Between a drive unit's gearbox and its motor we need an end piece that carries the motor's front bearing and the whole motor, about 14 kg with its centre 150 mm out, through 3 g shocks and 8.5 N m. Measured outward from the gearbox's face, it reaches 10 mm into an 80 mm bore that is 11 mm deep, rests on a 6 mm setting ring, which is chosen up to 0.5 mm thinner or thicker to set the gears, and is held by four M6 studs on a 94 mm circle, 30° to each side of top and bottom, that end at 19.5 mm and take 6 mm nuts; it holds a 47 × 7 mm oil seal from −9 mm and a 52 × 15 mm bearing from 8 mm, whose retainer has four M4 screws on a 68 mm circle at 37 mm. The motor's frame starts at 32 mm with a 100 mm bore, 9 mm deep, and twelve evenly spaced M4 holes on a 120 mm circle, the first 15° from the top; both joints must keep out water, and we build 1,500 a year.

Everything here is round and shares one axis, so the piece is gravity-cast in A356 and then turned. Pilot, bearing seat and frame spigot stay in line, which the gears and the rotor's air gap depend on.

The nuts decide the shape. Between a 108 mm foot and a 130 mm rim the body shrinks to a 66 mm waist, 14.5 mm long. A nut can pass the stud's end at 19.5 mm and still clear the rim at 26 mm, and a spanner reaches it from the side. With the thinnest setting ring the rim comes in to 25.5 mm and leaves a 6 mm nut no play, so the nuts are then started while the foot still stands 1 mm off the ring. The foot is also small enough for a driver to pass it to the twelve frame screws.

The waist keeps a 7 mm wall round the bearing. A 3 g shock bends it with 14 × 9.81 × 3 × 0.14 = 58 N m, or about 3 MPa, so it is stiff as well as strong.

A 44 mm shoulder stops the bearing and separates it from the seal. Each spigot has a groove for an O-ring of 2 mm cord.

CAD program (CadQuery, mm):

```python
"""Front shield."""

from math import cos, radians, sin
import cadquery as cq

PLAY = 0.04  # spigots and pilots
LEAD_IN = 0.8
ROOT = -0.5  # radius at turned shoulders
PITCH = {3: 0.5, 4: 0.7, 5: 0.8, 6: 1, 8: 1.25, 10: 1.5}
CLEARANCE = {3: 3.4, 4: 4.5, 5: 5.5, 6: 6.6, 10: 11}
RING_GROOVE, RING_DEPTH = 2.65, 1.6  # for O-rings of 2 mm cord
MOTOR_PILOT = 80
FLANGE_STUD_R = 47
FLANGE_STUD_ANGLES = (60, 120, 240, 300)
SETTING_T = 6
FOOT_D, FOOT_S, WAIST_D, WAIST_ROOT = 108, 11.5, 66, 2  # the front shield's flange, and the waist that gives a spanner room
SHIELD_D, RIM_S, FRAME_S = 130, 26, 32
SHIELD_SCREW_R, SHIELD_SCREWS, SHIELD_SCREW_START = 60, 12, 15
PILOT_L, SPIGOT_L, SPIGOT_BORE = 10, 8, 92
STATOR_D = 100
MOTOR_FRONT_BEARING = (25, 52, 15, 33.6, 34.2)
MOTOR_SEAL = (22, 47, 7)
MOTOR_BEARING_S = 8
MOTOR_SEAL_S = -9
RETAINER_BORE = 44
RETAINER_SCREW_R = 34
RETAINER_THREAD = 7.5
SHIELD_FLOOR_S = 37


def figure(corners):
    """A polygon through corners (u, v, edge): an edge above 0 is a chamfer, below 0 a radius."""
    points = [corner[:2] for corner in corners]
    sketch = cq.Sketch().polygon(points + points[:1])
    for u, v, *edge in corners:
        if edge:
            sketch.reset().vertices(cq.selectors.NearestToPointSelector((u, v, 0)))
            sketch = sketch.chamfer(edge[0]) if edge[0] > 0 else sketch.fillet(-edge[0])
    return sketch.reset()


def section(outline):
    """The half section of a round piece, from corners (diameter, z, edge)."""
    return figure([(d / 2, *rest) for d, *rest in outline])


def turned(outline):
    return cq.Workplane("XZ").placeSketch(section(outline)).revolve(360, (0, 0), (0, 1))


def groove(d, floor, start, width):
    return [(d, start), (floor, start), (floor, start + width), (d, start + width)]


def polar(r, angle):
    return r * cos(radians(angle)), r * sin(radians(angle))


def drill_depth(d, depth):
    return depth + 1.6 * PITCH[d]


def tapped(d, depth):
    """A blind tapped hole down from z = 0, with the tap drill's point."""
    core, deep = d - PITCH[d], drill_depth(d, depth)
    return turned([(0, 0), (0, -deep - 0.3 * core), (core, -deep), (core, -depth), (d, -depth), (d, 0)])


FLANGE_STUDS_AT = [polar(FLANGE_STUD_R, a) for a in FLANGE_STUD_ANGLES]
SHIELD_SCREWS_AT = [polar(SHIELD_SCREW_R, SHIELD_SCREW_START + k * 360 / SHIELD_SCREWS) for k in range(SHIELD_SCREWS)]
RETAINER_SCREWS_AT = [polar(RETAINER_SCREW_R, 45 + 90 * k) for k in range(4)]
PILOT_SEAT, SPIGOT_SEAT, SHIELD_END_S = MOTOR_PILOT - PLAY, STATOR_D - PLAY, FRAME_S + SPIGOT_L
FRONT_SHIELD = [
    (MOTOR_SEAL[1], -PILOT_L, LEAD_IN), (PILOT_SEAT, -PILOT_L, 1), (PILOT_SEAT, SETTING_T, ROOT), (FOOT_D, SETTING_T, 0.5), (FOOT_D, FOOT_S), (WAIST_D, FOOT_S, -WAIST_ROOT),
    (WAIST_D, RIM_S, -WAIST_ROOT), (SHIELD_D, RIM_S, 0.5), (SHIELD_D, FRAME_S, 0.5), (SPIGOT_SEAT, FRAME_S, ROOT), (SPIGOT_SEAT, SHIELD_END_S, LEAD_IN), (SPIGOT_BORE, SHIELD_END_S, 0.5),
    (SPIGOT_BORE, SHIELD_FLOOR_S, -1), (MOTOR_FRONT_BEARING[1], SHIELD_FLOOR_S, LEAD_IN), (MOTOR_FRONT_BEARING[1], MOTOR_BEARING_S), (RETAINER_BORE, MOTOR_BEARING_S),
    (RETAINER_BORE, MOTOR_SEAL_S + MOTOR_SEAL[2]), (MOTOR_SEAL[1], MOTOR_SEAL_S + MOTOR_SEAL[2]),
]
PILOT_GROOVE = groove(MOTOR_PILOT, MOTOR_PILOT - 2 * RING_DEPTH, -7, RING_GROOVE)
FRONT_GROOVE = groove(STATOR_D, STATOR_D - 2 * RING_DEPTH, FRAME_S + 2.5, RING_GROOVE)

shield = turned(FRONT_SHIELD)
for seal in (PILOT_GROOVE, FRONT_GROOVE):
    shield = shield.cut(turned(seal))
shield = (
    shield
    .copyWorkplane(cq.Workplane("XY", origin=(0, 0, FOOT_S)))
    .pushPoints(FLANGE_STUDS_AT)
    .hole(CLEARANCE[6], FOOT_S - SETTING_T)
    .copyWorkplane(cq.Workplane("XY", origin=(0, 0, FRAME_S)))
    .pushPoints(SHIELD_SCREWS_AT)
    .hole(CLEARANCE[4])
)
retainer_hole = tapped(4, RETAINER_THREAD)
for x, y in RETAINER_SCREWS_AT:
    shield = shield.cut(retainer_hole.translate((x, y, SHIELD_FLOOR_S)))

result = shield
```
